Four of these hang under a welding robot's carriage and hold it to two flat guideways, against both weight and tipping.

Datum: the guideway's outer edge at mid-thickness; u outward, v up.

- Guideway: 60 wide, 25 thick, free to grip from its outer side, where it overhangs its beam by 25
- Carriage plate: underside at v = 72.5, edge at u = 87; along one guideway it has a 46 hole over each side roller, which is set from above
- Bed: cross members up to v = −75.5; splice plates up to v = −72, their screw heads out to u = −1
- Guide in three directions with bought stud rollers: ring 52 × 24, stud 20, 41 long with 17 of M20 × 1.5 thread. Some come with an eccentric collar, 24 diameter and 1 mm throw, to take out play
- Loads: 11 kN down onto the guideway, 3.1 kN when the carriage lifts
- An oiling wiper, 16 thick, goes on one end, at either end, with two M5 screws at u = 22, v = ±21
- Spatter, dust and oil
- 400 a year

The block must hold three rollers true to each other, so it is one piece milled from bright S235 bar, 80 × 180 × 140, and blackened.

Top and lower rollers sit at v = ±38.5, half of 25 + 52. Their bores are 20 and 24 H7; the lower one has an eccentric. The side roller, also eccentric, stands upright at u = 26, 92 further along, in a 60 pocket that breaks through toward the guideway.

Each stud has a 26 wall, which leaves 15 of thread for its nut. The nuts lie in 46 and 50 rooms wide enough for a socket.

Three M12 threads in the top hold the block at u = 69. Lifting pries it about its outer edge: 3.1 kN × 94/14 = 21 kN, or 7 kN a screw, which M12 carries. Both ends have M5 threads for a wiper, so one block serves all four corners.

The model, in CadQuery:

```python
"""Roller block. x is u + 235 and z is v + 217.5; y runs along the guideway from the block's middle."""

import cadquery as cq

PITCH = {5: 0.8, 12: 1.75}  # ISO 261, coarse
LEAD_IN = 0.5

BEAM_TOP = 205
RAIL_W = 60
RAIL_H = 25
RAIL_X = 205
DECK_Z = 315
DECK_T = 25
BLOCK_X = 238
BLOCK_W = 80
BLOCK_L = 180
BLOCK_H = 140
ROLLER_D, ROLLER_STUD, ROLLER_COLLAR, ROLLER_WALL = 52, 20, 24, 26  # NUKR 52, and NUKRE 52 with its eccentric collar
RAIL_MID, LOAD_ROLLER_Y, SIDE_ROLLER_Y = BEAM_TOP + RAIL_H / 2, -40, 52
BLOCK_TOP = DECK_Z - DECK_T
SIDE_ROLLER_X = RAIL_X + (RAIL_W + ROLLER_D) / 2
SIDE_BORE_Z = BEAM_TOP + RAIL_H + 1


def tapped(plane, points, size, depth):
    """The solids that a set of blind tapped holes takes out."""
    core = round(size - PITCH[size] + 0.01, 1)
    deep = depth + 3 * PITCH[size]
    tool = (
        cq.Workplane("XZ")
        .polyline([
            (0, 0),
            (0, -deep - 0.3 * core),
            (core / 2, -deep),
            (core / 2, -depth),
            (size / 2, -depth),
            (size / 2, 0),
        ])
        .close()
        .revolve(360, (0, 0), (0, 1))
        .val()
    )
    return cq.Workplane(plane).pushPoints(points).eachpoint(lambda loc: tool.moved(loc), True)


def make_roller_block():
    block = cq.Workplane("XY", origin=(BLOCK_X + BLOCK_W / 2, 0, BLOCK_TOP - BLOCK_H)).box(
        BLOCK_W, BLOCK_L, BLOCK_H, centered=(True, True, False)
    )

    # load rollers: a fitted bore from the rail side, a nut room from the other
    for s, d in ((1, ROLLER_STUD), (-1, ROLLER_COLLAR)):
        z = RAIL_MID + s * (RAIL_H + ROLLER_D) / 2
        block = (
            block
            .copyWorkplane(cq.Workplane("ZY", origin=(BLOCK_X, LOAD_ROLLER_Y, z)))
            .cskHole(d, d + 2 * LEAD_IN, 90, depth=ROLLER_WALL)
            .copyWorkplane(cq.Workplane("YZ", origin=(BLOCK_X + BLOCK_W, LOAD_ROLLER_Y, z)))
            .hole(46, BLOCK_W - ROLLER_WALL)
        )

    # side roller: nut room and fitted bore from above, roller pocket from below
    seat_z = SIDE_BORE_Z + ROLLER_WALL
    block = (
        block
        .copyWorkplane(cq.Workplane("XY", origin=(SIDE_ROLLER_X, SIDE_ROLLER_Y, BLOCK_TOP)))
        .hole(50, BLOCK_TOP - seat_z)
        .copyWorkplane(cq.Workplane("XY", origin=(SIDE_ROLLER_X, SIDE_ROLLER_Y, seat_z)))
        .cskHole(ROLLER_COLLAR, ROLLER_COLLAR + 2 * LEAD_IN, 90, depth=ROLLER_WALL)
    )
    roller_pocket = (
        cq.Workplane("XY", origin=(SIDE_ROLLER_X, SIDE_ROLLER_Y, BLOCK_TOP - BLOCK_H))
        .circle(60 / 2)
        .extrude(81)
    )
    block = block.cut(roller_pocket)

    # block threads
    top = cq.Plane(origin=(304, 0, BLOCK_TOP), xDir=(1, 0, 0), normal=(0, 0, 1))
    block = block.cut(tapped(top, [(0, -76), (0, 0), (0, 76)], 12, 24))

    # wiper threads
    for s in (-1, 1):
        end = cq.Plane(
            origin=(RAIL_X + RAIL_W / 2, s * BLOCK_L / 2, RAIL_MID), xDir=(1, 0, 0), normal=(0, s, 0)
        )
        block = block.cut(tapped(end, [(22, -21), (22, 21)], 5, 11))
    return block


result = make_roller_block()
```
